Backbone of a telescopic forearm's moving half. It slides 500 mm along a fixed 80 mm square tube, on pads that stand 5 mm off it above and below and 20 mm at the sides.

Datum, drawn in: u forward from the elbow; h up and w right from the tube's axis.

- Collar ends at u 440; the end bulkhead's front is at u 1080.
- Side plates at w ±65. M5 screws (u, h): 538, −38; 658, −38; 724, 27; 728, −15. M6 into the bulkhead: 1074, 32 and −8. Air vent, right: 789, −19.
- Above: rail, M5, u 602 and 662.
- Above and below: cover, M4, u 1064, w ±48; switch lead, 12 mm grommet, u 462, w −50.
- Below: cover, M4, u 865, w −46 and 36; board, M3, u 627 and 753, w −55 and −28; cable out, u 750–832, w 50.

Bending 580 N m, pads 5 kN. 12 a year.

A long, straight, hollow beam with flat outsides is a rectangular tube, so it is sawn from 6061 stock, drilled in a jig and anodised.

The side plates' spacing of 130 mm, less the tube and the side pads, leaves walls of 5 mm. The same wall above and below makes it 100 mm high. It is 640 mm long, from collar to bulkhead front.

As a beam it is hardly loaded: the section modulus is 71 cm³, so 580 N m gives 8 MPa. The wall is needed for threads, with one full diameter for M5, and against the pads' 5 kN. That pressure bends the top and bottom walls locally, and is what a load test must prove.

The cable's opening is milled in the underside, 82 × 17 mm with rounded ends, so that the cable can be threaded with its plug off.

The model, in CadQuery:

```python
"""Sleeve core.

x, y and z are the brief's u, h and w.
The side holes are listed with heights from the elbow, which lies TUBE_V below the tube's axis.
"""

import cadquery as cq

CLEAR = {3: 3.4, 4: 4.5, 5: 5.5, 6: 6.6, 8: 9, 10: 11}
BOARD_HOLES = [(-63, -25), (63, -25), (-63, 2), (63, 2)]
TUBE_V = 30
CORE_WALL = 5
CORE_START = 440
CORE_END = 1080
CORE_W = 130
CORE_H = 100
PLATE_W = CORE_W / 2
SLEEVE_SCREWS = [(538, -8), (658, -8), (724, 57), (728, 15)]
BULKHEAD_SCREWS = [(1074, 62), (1074, 22)]
BREATHER_AT = (789, 11)
RAIL_U, RAIL_SCREWS = 632, [(-30, 0), (30, 0)]
BELLY_SCREWS = [(865, -46), (865, 36)]
WRIST_BOARD = (690, -30)
CHAIN_WAY, SWITCH_WAY = (750, 832, 41, 58), (462, -50)
NOSE_COVER_SCREWS = [(1064, -48), (1064, 48)]


def moved(points, to):
    return [(x + to[0], y + to[1]) for x, y in points]


def holes(plane, points, d, depth):
    """Cutters for round holes, running from the plane along its normal."""
    return plane.pushPoints(points).circle(d / 2).extrude(depth)


top = CORE_H / 2
side = cq.Workplane("XY", origin=(0, 0, PLATE_W))
roof = cq.Workplane("XZ", origin=(0, top, 0))
belly = cq.Workplane("XZ", origin=(0, -top, 0))

x0, x1, z0, z1 = CHAIN_WAY
chain_way = (
    belly.center((x0 + x1) / 2, (z0 + z1) / 2)
    .rect(x1 - x0, z1 - z0)
    .extrude(-CORE_WALL)
    .edges("|Y")
    .fillet(8)
)

core = (
    cq.Workplane("YZ", origin=(CORE_START, 0, 0))
    .rect(CORE_H, CORE_W)
    .rect(CORE_H - 2 * CORE_WALL, CORE_W - 2 * CORE_WALL)
    .extrude(CORE_END - CORE_START)
    .cut(holes(side, moved(SLEEVE_SCREWS, (0, -TUBE_V)), 5, -CORE_W))
    .cut(holes(side, moved(BULKHEAD_SCREWS, (0, -TUBE_V)), CLEAR[6], -CORE_W))
    .cut(holes(side, moved([BREATHER_AT], (0, -TUBE_V)), 7, -CORE_WALL))
    .cut(holes(roof, moved(RAIL_SCREWS, (RAIL_U, 0)), 5, CORE_WALL))
    .cut(holes(roof, NOSE_COVER_SCREWS, 4, CORE_WALL))
    .cut(holes(roof, [SWITCH_WAY], 12, CORE_H))
    .cut(chain_way)
    .cut(holes(belly, BELLY_SCREWS + NOSE_COVER_SCREWS, 4, -CORE_WALL))
    .cut(holes(belly, moved(BOARD_HOLES, WRIST_BOARD), 3, -CORE_WALL))
)

result = core
```
